The front of a warehouse robot needs a cover between its deck and the hood above. Measured from the steering pin at floor level, the deck's edge reaches 148 mm forward and lies 257 to 263 mm high; the side plates begin 23 mm behind the pin, 365 mm out. Under the deck, from 207 mm up, a steel beam reaches past its edge: on both sides its corners lie 132 mm forward and 160 out, 87 forward and 253 out, and 9 forward and 350 out, before they are rounded to radii of 10, 100 and 20 mm. Four posts stand 116 mm forward, 60 out, and 20 forward, 234 out, on both sides: 16 mm thick up to 292 mm, then 12 mm up to 295, where the hood begins. An M6 screw with an 18 mm washer in each tip holds the cover down. Steering parts rise through the middle, up to 86 mm forward. A fork 200 mm high swings 42 degrees each way below, and a 50 mm tiller tube swings with it, 237 mm forward at a height of 98 and leaning 5 degrees forward. Knocks and dust only; 300 a year.

This is a large, lightly loaded shell, so it is vacuum formed from ABS with a 3 mm wall. At 300 a year a simple forming tool pays, and an injection mould of this size would not. The sides lean in by about 3 degrees so that the shell leaves the tool, and the corners are well rounded so that the sheet doesn't thin there.

The flat top lies on the posts' shoulders at 292 mm and ends flush with their tips at 295. Its 13 mm holes leave the 12 mm tips some play for the plastic to expand.

The lower edge is at 204 mm, only 4 mm higher than the fork. A notch in the front lifts it to 242 mm over the fork's top through the whole swing, which leaves about 42 mm there. The nose curves back on both sides, which keeps it clear of the tiller at full lock. Inside, the wall comes within 1 mm of the beam's widest corners: try the first shell there, and ease the beam's corners if it rubs.

A router trims the edges and opens the top for the steering parts, from 90 mm forward of the pin.

CAD program (CadQuery, mm):

```python
"""Nose skirt. The steering pin stands at x = -600, y = 0; x points to the tail, and z = 0 is the floor."""

import cadquery as cq

NOSE_POSTS = [(-716, 60), (-620, 234)]
POST_SPIGOT = 12
SKIN = 3  # wall
HOOD_Z = 295
SKIRT_Z, SKIRT_END = 204, -582
SKIRT_OUTLINE = [(-778, 0), (-756, 136), (-696, 258), (-612, 366), (-500, 366)]
SKIRT_NOTCH = [(-205, 150, 6), (205, 150, 6), (140, 242, 14), (-140, 242, 14)]
SKIRT_OPENING = [(-690, 92, 20), (-598, 208, 20), (-540, 285, 6)]
Z = cq.Vector(0, 0, 1)


def figure(corners):
    """A sketch bounded by corners (u, v, radius)."""
    points = [c[:2] for c in corners]
    sketch = cq.Sketch().polygon([*points, points[0]])
    for u, v, radius in corners:
        sketch = sketch.vertices(cq.selectors.NearestToPointSelector((u, v, 0))).fillet(radius).reset()
    return sketch


def symmetric(half):
    """Corners with their mirror images across the second coordinate."""
    return [*half, *((c[0], -c[1], *c[2:]) for c in reversed(half) if c[1])]


def shifted(corners, distance):
    """The corners of a closed polyline moved to its left; inward, if it runs anticlockwise."""
    points, out = [cq.Vector(*c) for c in corners], []
    lefts = [Z.cross(b - a).normalized() for a, b in zip(points, points[1:] + points[:1])]
    for k, point in enumerate(points):
        a, b = lefts[k - 1], lefts[k]
        moved = point + (a + b) * (distance / (1 + a.dot(b)))
        out.append((moved.x, moved.y))
    return out


def eased(points, blends, closed):
    """Each corner of a polyline with the two points where its blend begins and ends."""
    out = []
    for k, blend in zip(range(len(points)) if closed else range(1, len(points) - 1), blends):
        back, on = points[k - 1] - points[k], points[(k + 1) % len(points)] - points[k]
        reach = min(blend, 0.9 * back.Length, 0.9 * on.Length)
        out += [
            points[k] + back * min(reach / back.Length, 0.45),
            points[k],
            points[k] + on * min(reach / on.Length, 0.45),
        ]
    return out if closed else [points[0], *out, points[-1]]


def ring_edges(ring):
    """The edges of a closed ring: a blend at each corner, and a straight line to the next."""
    edges = []
    for j in range(0, len(ring), 3):
        edges.append(cq.Edge.makeBezier(ring[j : j + 3]))
        edges.append(cq.Edge.makeLine(ring[j + 2], ring[(j + 3) % len(ring)]))
    return edges


def straight_band(low, high):
    """The ruled faces between two rings."""
    return [cq.Face.makeRuledSurface(a, b) for a, b in zip(ring_edges(low), ring_edges(high))]


def blended_band(low, crease, high, steps=12):
    """The faces that round the crease between two rings."""
    sections = []
    for k in range(steps + 1):
        t = k / steps
        ring = [a * (1 - t) ** 2 + b * (2 * t * (1 - t)) + c * t**2 for a, b, c in zip(low, crease, high)]
        sections.append(cq.Wire.assembleEdges(ring_edges(ring)))
    # the sides have four edges, the ends have more
    return [face.copy() for face in cq.Solid.makeLoft(sections).Faces() if len(face.Edges()) == 4]


def lofted(rails, corner_blends, rail_blends, inset=0.0):
    """A solid lofted through closed rails, with every crease blended, and its surface moved in by inset.
    The rails run anticlockwise seen from the last one; the first and the last are flat and close it."""
    rings = [eased([cq.Vector(*p) for p in rail], corner_blends, True) for rail in rails]
    net = [list(row) for row in zip(*(eased(column, rail_blends, False) for column in zip(*rings)))]
    count = len(net[0])

    def moved_in(i, j):
        point = net[i][j]
        ups = [net[k + 1][j] - net[k][j] for k in (i - 1, i) if 0 <= k < len(net) - 1]
        sides = (point - net[i][j - 1], net[i][(j + 1) % count] - point)
        normals = [side.cross(up).normalized() for side in sides for up in ups]
        mean = sum(normals, cq.Vector()) * (1 / len(normals))
        move = mean.normalized() * (-inset * (2 - mean.Length))
        if len(ups) == 1:
            end = (net[i][count // 3] - net[i][0]).cross(net[i][2 * count // 3] - net[i][0]).normalized()
            if abs(end.dot(ups[0].normalized())) > 0.01:  # an open rim stays in its plane
                move = move - ups[0] * (move.dot(end) / ups[0].dot(end))
        return point + move

    if inset:
        net = [[moved_in(i, j) for j in range(count)] for i in range(len(net))]
    faces = []
    for i in range(0, len(net) - 1, 3):
        faces += straight_band(net[i], net[i + 1])
        if i + 3 < len(net):
            faces += blended_band(*net[i + 1 : i + 4])
    for rim in (net[0], net[-1]):
        faces.append(cq.Face.makeFromWires(cq.Wire.assembleEdges(ring_edges(rim))))
    return cq.Solid.makeSolid(cq.Shell.makeShell(faces))


def skirt_body(inset=0):
    outline = symmetric([(x, -y) for x, y in SKIRT_OUTLINE])
    rails = [
        [(x, y, z) for x, y in shifted(outline, d)]
        for d, z in ((0, SKIRT_Z - 15), (5, HOOD_Z - 14), (17, HOOD_Z), (40, HOOD_Z))
    ]
    return cq.Workplane(obj=lofted(rails, [64, 60, 60, 45, 10, 10, 45, 60, 60], [7, 7], inset))


bounds = cq.Workplane("XY", origin=(-800, -400, SKIRT_Z)).box(
    SKIRT_END + 800, 800, HOOD_Z + 1 - SKIRT_Z, centered=False
)
notch = cq.Workplane("YZ", origin=(-800, 0, 0)).placeSketch(figure(SKIRT_NOTCH)).extrude(SKIRT_END + 800)
opening = (
    cq.Workplane("XY", origin=(0, 0, HOOD_Z - 5))
    .placeSketch(figure(symmetric(SKIRT_OPENING)))
    .extrude(10)
)
post_holes = (
    cq.Workplane("XY", origin=(0, 0, HOOD_Z - 5))
    .pushPoints(symmetric(NOSE_POSTS))
    .circle((POST_SPIGOT + 1) / 2)
    .extrude(10)
)

result = (
    skirt_body()
    .intersect(bounds)
    .cut(skirt_body(SKIN))
    .cut(notch)
    .cut(opening)
    .cut(post_holes)
)
```
